Between the transformer room and the low-voltage room of a kiosk substation stands a wall in two halves. This is the upper half, through which the 400 V bars pass. Datum: middle of its lower edge, seen from the low-voltage room.

- Frame: 38.1 mm square posts, 1863.8 mm apart inside. A rail of the same tube lies 963 mm up; the lower half ends at 0.
- Four bars, 38.1 x 9.5 mm, lie flat at x = -120, 0, 120 and 240, z = 333. Three carry 577 A each at 50 Hz, the fourth is the neutral.
- An insulating plate, 560 x 160 mm, holds the bars. Its M8 screws lie 262.5 mm to each side of x = 60 and 62.5 mm above and below z = 333.
- The board's lid is held by M10 bolts at x = ±500, z = 935.
- Two lifting posts, 38 mm wide, are joined to the face at x = ±378. Each carries 8.8 kN (900 kg).
- Quantity: 150 a year.

Heavy alternating current decides the opening. If each bar had its own hole, a closed ring of steel would surround 577 A, and the changing field would heat it. One window, 490 x 90 mm, takes all four bars. Their currents add up to about zero, and no steel lies between them.

The window leaves 46 mm beside the outermost bar and 40 mm above and below. The insulating plate laps it by 35 mm all round, which gives room for the screws.

The wall is 1.9 mm sheet, laser-cut and folded, because 150 a year pay for no press tool. All four edges are folded back 30 mm. The flanges stiffen the sheet. The lowest rests on the wall's lower half, and the others lie against the 38.1 mm tubes, with 8 mm of tube left for the weld. They stop 3.8 mm short of each corner so that they can be folded without colliding.

The window and its screws stay between the lifting posts, which can therefore be welded to unbroken sheet.

The part in build123d (millimetres):

```python
"""LV partition."""

from build123d import *

INCH = 25.4
SHEET = 1.9
PLATE = 3.04
FLAT_6 = 6.35
FLAT_8 = 7.94
FLAT_10 = 9.53
FLAT_13 = 12.7
TUBE = 1.5 * INCH
CLEAR = {5: 5.5, 6: 6.6, 8: 9, 10: 11, 12: 13.5, 16: 17.5, 20: 21}
BRASS_NUT = {6: 3.2, 12: 6, 20: 10}  # thin nuts on live studs
WIDTH = 2000
BASE_H = 3.25 * INCH
FLOOR = BASE_H + PLATE
RAIL_WALL = 4
WALL_TOP = 2050
FLANGE = 30
FRAME_IN = FLANGE + TUBE / 2
POST_Y = WIDTH / 2 - FRAME_IN
LINTEL = WALL_TOP - TUBE
ROOM_W = 2 * POST_Y - TUBE
PARTITION_H = (LINTEL - FLOOR) / 2
PARTITION_Z = FLOOR + PARTITION_H
WHEEL_D = 4 * INCH
FORK_H = 64
SKID_H = 1.75 * INCH
AXLE_Z = FLOOR + RAIL_WALL + WHEEL_D / 2
TRAY_T = FLAT_6
TANK_Z = AXLE_Z + FORK_H + SKID_H + TRAY_T  # inside of the tank floor
TANK_H = 1015
TANK_GASKET = 5
COVER_Z = TANK_Z + TANK_H + TANK_GASKET + FLAT_8  # its top
LV_PITCH = 120
LV_UP = 68
LV_CAP = 6
LV_BRAID_T = 10
BOARD_TOP = 1960
BOARD_BOLT_Y = 500
LID_BOLT_RISE = 24
LV_BAR_T = FLAT_10
LINK_Z = COVER_Z + LV_UP + LV_CAP + BRASS_NUT[20] + LV_BRAID_T
CLEAT_L = 560
CLEAT_H = 160
CLEAT_LAP = 35
CLEAT_Y = LV_PITCH / 2
CLEAT_SCREWS = [(y * (CLEAT_L - CLEAT_LAP) / 2, z * (CLEAT_H - CLEAT_LAP) / 2) for y in (-1, 1) for z in (-1, 1)]
HANGING = (Align.CENTER, Align.CENTER, Align.MAX)


def outline(points, radius=0):
    """A polygon that faces +z, its corners rounded if a radius is given."""
    clockwise = sum(a[0] * b[1] - b[0] * a[1] for a, b in zip(points, [*points[1:], points[0]])) < 0
    with BuildSketch() as sketch:
        Polygon(*(points[::-1] if clockwise else points), align=None)
        if radius:
            fillet(sketch.vertices(), radius)
    return sketch.sketch


def beside(points, by):
    """The line that runs to the left of the one through the points."""
    ways = [(Vector(b) - Vector(a)).normalized() for a, b in zip(points, points[1:])]
    normals = [Vector(-way.Y, way.X) for way in ways]
    pairs = zip([normals[0], *normals], [*normals, normals[-1]])
    return [tuple(Vector(p) + (m + n) * (by / (1 + m.dot(n))))[:2] for p, (m, n) in zip(points, pairs)]


def folded(points, t, radius=None):
    """Section of a sheet folded at the points; the metal lies to their left. The inside radius is one thickness unless given."""
    radius, left = radius or t, beside(points, t)
    with BuildSketch() as sketch:
        add(outline([*points, *left[::-1]]))
        for a, b, c, twin in zip(points, points[1:], points[2:], left[1:]):
            turns_left = (Vector(b) - Vector(a)).cross(Vector(c) - Vector(b)).Z > 0
            inner, outer = (twin, b) if turns_left else (b, twin)
            fillet(sketch.vertices().sort_by_distance((*inner, 0))[0], radius)
            fillet(sketch.vertices().sort_by_distance((*outer, 0))[0], radius + t)
    return sketch.sketch


def holes(d, points, plane=Plane.XY, depth=None):
    """Holes at points of a plane: through, or so deep under it."""
    with Locations(*[plane * Pos(*point) for point in points]):
        if depth:
            Cylinder(d / 2, depth, align=HANGING, mode=Mode.SUBTRACT)
        else:
            Hole(d / 2)


def windows(width, height, points, plane=Plane.XY, depth=FLAT_13, radius=0):
    """Rectangular openings at points of a plane, cut to both sides of it."""
    with BuildSketch() as sketch:
        RectangleRounded(width, height, radius) if radius else Rectangle(width, height)
    punch = extrude(Plane.XY.offset(-depth) * sketch.sketch, 2 * depth, mode=Mode.PRIVATE)
    with Locations(*[plane * Pos(*point) for point in points]):
        add(punch, mode=Mode.SUBTRACT, clean=False)


def pan(width, height, t, sides, ends, inset=0):
    """A sheet that stands on z = 0 with its face on y = 0, its sides and its ends folded toward +y. The end flanges stop short by inset."""
    x = width / 2
    across = [(-x, sides), (-x, 0), (x, 0), (x, sides)] if sides else [(-x, 0), (x, 0)]
    extrude(Plane.XY.offset(2 * t) * folded(across, t), height - 4 * t)
    extrude(Plane.YZ * folded([(ends, height), (0, height), (0, 0), (ends, 0)], t), x - max(inset, 2 * t), both=True)


def grid(xs, ys):
    return [(x, y) for x in xs for y in ys]


def both(value, middle=0):
    return (middle - value, middle + value)


z = LINK_Z + LV_BAR_T / 2 - PARTITION_Z
with BuildPart() as partition:
    pan(ROOM_W, PARTITION_H, SHEET, FLANGE, FLANGE)
    windows(CLEAT_L - 2 * CLEAT_LAP, CLEAT_H - 2 * CLEAT_LAP, [(CLEAT_Y, z)], Plane.XZ, radius=10)  # one window: no steel between the phases
    holes(CLEAR[8], [(CLEAT_Y + dy, z + dz) for dy, dz in CLEAT_SCREWS], Plane.XZ)
    holes(CLEAR[10], grid(both(BOARD_BOLT_Y), [BOARD_TOP + LID_BOLT_RISE - PARTITION_Z]), Plane.XZ)

result = partition.part
```
